A brushless motor's rotor needs its shaft. Positions are from the pinion's end:

- pinion, 3 mm H7 bore: 0 to 7.5 mm
- front ball bearing, 4 mm bore: 15.4 to 20.4 mm, fixed on the shaft
- rotor core, 5 mm H7 bore with a 0.4 mm lead-in at its front: 21.7 to 41.2 mm, fitted from the rear
- rear ball bearing, 4 mm bore: 49.2 to 54.2 mm, which must slide on the shaft as the motor is closed

Pinion and core are held by their bores alone, without keys or glue. The shaft turns at 2,480 rpm in both directions. At a blocked wheel it carries 0.108 N m, and the pinion, 3.6 mm in pitch radius, pushes it sideways with 32 N. The gap round the rotor is only 0.4 mm, so the seats must run true. The motor breathes outside air. 100,000 a year.

Four parts on one line, over a 0.4 mm gap, need seats that are ground together. The shaft is turned from stainless steel 420, hardened, then ground on all four diameters. Stainless, because outside air brings damp.

It is thickest in the middle and steps down to both ends, so each part reaches its own seat without scraping another. The seats for pinion and core are ground h6 from 3.024 and 5.024 mm, and so stay tight in their H7 bores. The front bearing's seat is 4.005 mm, a light press. The rear one is 3.99 mm, so that bearing slides.

The pinion overhangs. Its 32 N acts 14.2 mm in front of the bearing's middle, which gives 72 MPa in the 4 mm section, little for hardened steel. Both ends have 0.3 mm chamfers to lead the pinion and the rear bearing on. The front bearing and the core start on plain steps, and are led by the mouths of their own bores.

CAD program (build123d, mm):

```python
"""Rotor shaft. Z runs along it toward the rear bearing; the pinion's end is at Z = -12.7."""

from math import radians, tan
from build123d import *

DRAFT = 1
MOTOR_PINION_Z = (-12.7, -5.2)
BEARING_624 = (4, 13, 5, 6.9)
JOURNAL_PLAY = 0.01
JOURNAL_GRIP = 0.005
FRONT_SEAT_Z = 2
REAR_BEARING_Z = 36.5
WAVE_WASHER = (10, 12.8, 0.7)  # under the front bearing
FRONT_BEARING_Z = FRONT_SEAT_Z + WAVE_WASHER[2]
SHAFT_D, SHAFT_END_D, PRESS = 5, 3, 0.024  # both seats are ground h6 from that size, and stay tight in the H7 bores of core and pinion
UP = (Align.CENTER, Align.CENTER, Align.MIN)


def lean(height, angle=DRAFT):
    return abs(height) * tan(radians(angle))


def post(places, d, z0, z1, draft=DRAFT, mode=Mode.ADD):
    """Round bosses or holes, d across at z0 and narrowing toward z1."""
    radii = (d / 2, d / 2 - lean(z1 - z0, draft))[:: 1 if z1 > z0 else -1]
    with Locations(*[(x, y, min(z0, z1)) for x, y in places]):
        if draft:
            Cone(*radii, abs(z1 - z0), align=UP, mode=mode)
        else:
            Cylinder(d / 2, abs(z1 - z0), align=UP, mode=mode)


SHAFT_STEPS = [(SHAFT_END_D + PRESS, *MOTOR_PINION_Z), (BEARING_624[0] + JOURNAL_GRIP, MOTOR_PINION_Z[1], FRONT_BEARING_Z + BEARING_624[2]),
               (SHAFT_D + PRESS, FRONT_BEARING_Z + BEARING_624[2], REAR_BEARING_Z), (BEARING_624[0] - JOURNAL_PLAY, REAR_BEARING_Z, REAR_BEARING_Z + BEARING_624[2])]

with BuildPart() as shaft:
    for d, z0, z1 in SHAFT_STEPS:
        post([(0, 0)], d, z0, z1, draft=0)
    ends = shaft.edges().filter_by(GeomType.CIRCLE).sort_by(Axis.Z)
    chamfer([ends[0], ends[-1]], 0.3)

result = shaft.part
```
